A gas cylinder pushes on a robot's lower arm through this pin, with about 31 kN in the mean and 54 kN in a crash. Distances run inward from the seat for the pin's outer end, which has six M6 threads on a 66 mm circle in a recess 86 mm across: a 52 mm bore reaches to 18 mm, the cylinder's roller bearing, 35 mm in bore and 23 mm wide, is centred at 74 mm, and a 35 mm bore runs from 126.5 to 143 mm. Loose spacers, 42 mm across, flank the bearing, 103.5 mm long with it, and need a little end play. The pin must come out again for repair; 300 a year, in dust.

The pin can only enter from the recess, so its diameters step down inward: an 80 mm flange, a 52 mm journal and a 35 mm journal.

With the supports taken at the middle of each bore, 54 kN spread over the bearing's width bends the 35 mm part with about 1,540 N m, or 370 MPa. The core of case-hardened 16MnCr5 yields at roughly 550. The hard case under the bearing resists wear from the inner ring. The pin is turned, then ground 0.02 mm under its bores, so that it slides in by hand.

The step between the journals lies 21.5 mm in. It forms the outer stop for the spacers, and with the arm's face at 126.5 mm it leaves 1.5 mm of end play.

The 6 mm flange takes six M6 screws, which only keep the pin in place and stop it turning; the bores bear the load. An M10 thread in the middle takes a puller. Before the pin is drawn, the arm must be propped and the gas let out of the cylinder, which otherwise throws its rod out with some 30 kN as the pin comes free.

The part in CadQuery (millimetres):

```python
"""Front pin. z = 0 is the seat under the flange, and inward is -z. SLOT_OUT, PIN_SEAT and PIN_FOOT count outward from the robot's middle plane."""

from math import radians, tan
import cadquery as cq

LEAD = 0.8  # chamfer of the flange's edges
PITCH = {3: 0.5, 4: 0.7, 5: 0.8, 6: 1, 8: 1.25, 10: 1.5, 12: 1.75, 16: 2, 20: 2.5, 24: 3}
TAP_DRILL = {3: 2.5, 4: 3.3, 5: 4.2, 6: 5, 8: 6.8, 10: 8.5, 12: 10.2, 16: 14, 20: 17.5, 24: 21}
CLEARANCE = {3: 3.4, 4: 4.5, 5: 5.5, 6: 6.6, 8: 9, 10: 11, 12: 13.5, 16: 17.5, 20: 22}
DRILL_POINT = 140
RUN_OUT = 2.5

SLOT_OUT = 184
PIN_D, PIN_FLANGE, PIN_FLANGE_T, PIN_SEAT, PIN_FOOT = 35, 80, 6, 206, 64
PIN_STEP = 52
EYE_FLOAT = 0.5
PIN_SCREWS = 66, 6  # pitch circle and count
PIN_PLAY = 0.02


def turned(profile):
    """A profile of corners (radius, height), revolved about z."""
    return cq.Workplane("XZ").polyline(profile).close().revolve(360, (0, 0, 0), (0, 1, 0))


def tapped(m, thread, z):
    """The tool for a tapped hole on the z axis, down from height z."""
    r = TAP_DRILL[m] / 2
    depth = thread + RUN_OUT * PITCH[m]
    tip = r / tan(radians(DRILL_POINT / 2))
    return turned([(0, z - depth - tip), (r, z - depth), (r, z - thread), (m / 2, z - thread), (m / 2, z + 3), (0, z + 3)])


def band(d, low, high, c=0.5):
    """A diameter with both edges chamfered."""
    return [(d / 2 - c, low), (d / 2, low + c), (d / 2, high - c), (d / 2 - c, high)]


def journal(d, low, high):
    """A ground diameter with a lead-in below, and a relief under the shoulder above."""
    r = (d - PIN_PLAY) / 2
    return [(r - 1.2, low), (r, low + 3), (r, high - 3), (r - 0.5, high - 3), (r - 0.5, high)]


PIN_STEP_AT = SLOT_OUT + EYE_FLOAT - PIN_SEAT
FRONT_PIN = [
    (0, PIN_FOOT - PIN_SEAT),
    *journal(PIN_D, PIN_FOOT - PIN_SEAT, PIN_STEP_AT),
    *journal(PIN_STEP, PIN_STEP_AT, 0),
    *band(PIN_FLANGE, 0, PIN_FLANGE_T, LEAD),
    (0, PIN_FLANGE_T),
]

screw_circle, screw_count = PIN_SCREWS

result = (
    turned(FRONT_PIN)
    # flange screws
    .copyWorkplane(cq.Workplane("XY", origin=(0, 0, PIN_FLANGE_T)))
    .polarArray(screw_circle / 2, 0, 360, screw_count)
    .hole(CLEARANCE[6], PIN_FLANGE_T + 1)
    # puller thread
    .cut(tapped(10, 14, PIN_FLANGE_T))
)
```
